On a delivery robot's cabin door, this part guides the pin of a friction stay that holds the door wherever it is left and stops it at 100°. Distances along the door are from the hinge axis: the 8 mm pin stands upright 19 mm in front of the door's inner face and travels from 345.1 mm when shut to 131.6 when open, between 16 mm nylon washers whose spring stack leaves room for 3 mm of material; M4 threads in the door lie at 336, 236 and 136 mm, 15.8 mm below the lower of the two faces that the washers grip. Someone may push the open door with 100 N near its free edge, 442 mm out, which pulls 560 N through the stay's link, mostly along the door; 100 a year, indoors.

One leg to screw on and one to slide in: an angle, cut by laser from 3 mm 5052 and folded once. The washer stack sets the thickness.

The slot is 8.4 mm wide, so the pin runs freely. At the shut end it goes 2.2 mm past the pin's place, so that the door closes on its gasket and not on the stay. At the other end it stops exactly where the pin arrives at 100°, and so serves as the door's stop. There the pin presses with about 520 N on 8 × 3 mm, or 22 MPa, and 9.8 mm of metal stands behind it.

The level leg reaches 30 mm from the door. That leaves 6.8 mm outside the slot, and the washers lie wholly on flat metal, clear of the bend. The upright leg hangs down 26.8 mm overall and has three 4.5 mm holes. The piece is 241 mm long, and tumbling takes off the burrs that would cut the nylon.

The part in FreeCAD (millimetres):

```python
"""Stay track. An angle on the door; the stay's pin runs in its slot between friction washers, and the slot's end stops the open door.

x 0 is the door's inner face and z 0 the level leg's lower face; the hinge axis lies at y 216, so a distance from it is 216 - y.
"""

import math
import FreeCAD as App
import Part
from FreeCAD import Vector

BODY_W = 660
SKIN_T = 3  # hot-bent ABS
ROOF_Z = 1130
CLEAR = {3: 3.4, 4: 4.5, 5: 5.5, 6: 6.6, 8: 9}
WASHER_T = 1.6
SHEET_T = 1
JAMB_W = 12
HEADER_Z = ROOF_Z - JAMB_W
DOOR_HALF = 229
DOOR_OPEN = 100
STILE_T = 20
STILE_X, STILE_EDGE = BODY_W / 2 - SKIN_T - STILE_T / 2, DOOR_HALF - 3
PIVOT = (STILE_X, STILE_EDGE - STILE_T / 2)
DOOR_PANEL_X = STILE_X - STILE_T / 2 - SHEET_T
LOCK_Z = 836
LOCK_SIZE = (26, 28, 66)
STRIKER_Z = LOCK_Z + LOCK_SIZE[2] + 3
DOOR_RAIL_Z = (1088, STRIKER_Z + 15)
TRACK_SCREW_Y = (-120, -20, 80)
STAY_AT = (267, 90)
STAY_L = 220
STAY_T = 8
STAY_PIN = 8
STAY_Z = HEADER_Z - WASHER_T - STAY_T
SLOT_LINE_X = 287
TRACK_T = 3
TRACK_Z = STAY_Z - WASHER_T - TRACK_T


def stay_slider(angle):
    """Where the stay's pin lies along the door, as y of the shut door."""
    hinge = Vector(*PIVOT, 0)
    turn = App.Rotation(Vector(0, 0, 1), -angle)
    pivot = hinge + turn.multVec(Vector(*STAY_AT, 0) - hinge)
    return pivot.y - math.sqrt(STAY_L ** 2 - (SLOT_LINE_X - pivot.x) ** 2)


SLIDER_SHUT, SLIDER_OPEN = stay_slider(0), stay_slider(DOOR_OPEN)
LEFT = Vector(-1, 0, 0)


def folded(foot, edge, t, y):
    """The section at y of an angle t thick, from z foot up to z t and out to x edge, bent at a radius of t."""
    def at(x, z):
        return Vector(x, y, z)

    def on_bend(r):
        return at(-2 * t + r * math.sqrt(0.5), -t + r * math.sqrt(0.5))

    return Part.Face(Part.Wire([
        Part.LineSegment(at(0, foot), at(0, -t)).toShape(),
        Part.Arc(at(0, -t), on_bend(2 * t), at(-2 * t, t)).toShape(),
        Part.LineSegment(at(-2 * t, t), at(edge, t)).toShape(),
        Part.LineSegment(at(edge, t), at(edge, 0)).toShape(),
        Part.LineSegment(at(edge, 0), at(-2 * t, 0)).toShape(),
        Part.Arc(at(-2 * t, 0), on_bend(t), at(-t, -t)).toShape(),
        Part.LineSegment(at(-t, -t), at(-t, foot)).toShape(),
        Part.LineSegment(at(-t, foot), at(0, foot)).toShape(),
    ]))


def slot_face(x, y0, y1, width):
    """A slot along y, with its end arcs centred at y0 and y1."""
    r = width / 2
    a, b = Vector(x - r, y0, 0), Vector(x + r, y0, 0)
    c, d = Vector(x + r, y1, 0), Vector(x - r, y1, 0)
    return Part.Face(Part.Wire([
        Part.Arc(a, Vector(x, y0 - r, 0), b).toShape(),
        Part.LineSegment(b, c).toShape(),
        Part.Arc(c, Vector(x, y1 + r, 0), d).toShape(),
        Part.LineSegment(d, a).toShape(),
    ]))


TRACK_SCREWS = [(y, DOOR_RAIL_Z[0]) for y in TRACK_SCREW_Y]

slot, play = SLOT_LINE_X - DOOR_PANEL_X, 0.4
first, last = SLIDER_SHUT - 2, SLIDER_OPEN - play / 2

section = folded(DOOR_RAIL_Z[0] - 8 - TRACK_Z, slot - 11, TRACK_T, first - 12)
part = section.extrude(Vector(0, last - first + 26, 0))
part = part.cut(slot_face(slot, first, last, STAY_PIN + play).extrude(Vector(0, 0, TRACK_T)))
for y, z in TRACK_SCREWS:
    part = part.cut(Part.makeCylinder(CLEAR[4] / 2, TRACK_T, Vector(0, y, z - TRACK_Z), LEFT))

result = part
Part.show(result)
```
